Both jaws of our drill-press vise need a replaceable gripping face, and one design should serve either side. Each vise takes two, so order quantities are 20,000 a year.

The cast-iron jaws are flat, 80 mm wide and 21 mm high above the ways on which the sliding one runs. Each has two M4 threads, 56 mm apart and 7 mm below its top edge, for countersunk screws with 9 mm heads. Nothing may stand out over the jaw's top or sides, and the moving plate must not scrape on the ways.

The bare jaws open to 86 mm and the vise has to open at least 70 mm, so a plate may take up to 8 mm.

The vise clamps with 2,000 N, often on a small or sharp-edged piece of metal. The work must not slip or turn when the drill bites, though faces and hands are oily.

The face must bite into oily work without being dented by it. I blank the plate from C45 sheet and pierce it, which suits 20,000 flat pieces a year. It is hardened and tempered to 45 HRC after the grooves are cut.

The plate is 80 x 18 mm, flush with the jaw's top and sides. It ends 3 mm above the ways, so the moving one does not scrape. It is 3 mm thick, which leaves 80 mm of opening. The 90° countersinks are 2.25 mm deep, so the screw heads sink flush and 0.75 mm of straight hole remains under them.

Two sets of V grooves cross the face at 30° to its length, one each way. They are 0.3 mm deep and 5 mm apart. Their edges hold the work against sliding both up and sideways, and oil can escape into them.

The holes lie symmetrically about the middle, 7 mm below the top edge. The same plate therefore fits either jaw.

The model, in CadQuery:

```python
"""Jaw plate. Its grooved face lies on z = 0, with the screws on the x axis."""

from math import cos, radians, sin
import cadquery as cq

SCRIBE = 0.3
CLEAR = {3: 3.4, 4: 4.5, 5: 5.5, 6: 6.6, 8: 9, 10: 11, 12: 12.5}
VISE_W = 80
JAW_H = 47
JAW_PLATE_H, JAW_PLATE_T, JAW_PLATE_R, JAW_SCREW_X, JAW_SCREW_H, JAW_SINK = 18, 3, 1.5, 28, 40, 9
JAW_GROOVES = range(-50, 51, 10)
JAW_GROOVE_SLANT = 30


def scribe(middle, angle, length):
    """A fine V groove in a face that looks along z."""
    along = (cos(radians(angle)), sin(radians(angle)), 0)
    return (
        cq.Workplane(cq.Plane(origin=middle, xDir=(0, 0, 1), normal=along))
        .polyline([(-SCRIBE, 0), (SCRIBE, -2 * SCRIBE), (SCRIBE, 2 * SCRIBE)])
        .close()
        .extrude(length / 2, both=True)
    )


plate = (
    cq.Workplane("XY", origin=(0, JAW_H - JAW_SCREW_H - JAW_PLATE_H / 2, -JAW_PLATE_T))
    .box(VISE_W, JAW_PLATE_H, JAW_PLATE_T, centered=(True, True, False))
    .edges("|Z")
    .fillet(JAW_PLATE_R)
)
for x in JAW_GROOVES:
    for side in (-1, 1):
        plate = plate.cut(scribe((x, 0, 0), side * JAW_GROOVE_SLANT, VISE_W))

plate = (
    plate.copyWorkplane(cq.Workplane("XY"))
    .pushPoints([(-JAW_SCREW_X, 0), (JAW_SCREW_X, 0)])
    .cskHole(CLEAR[4], JAW_SINK, 90)
)

result = plate
```
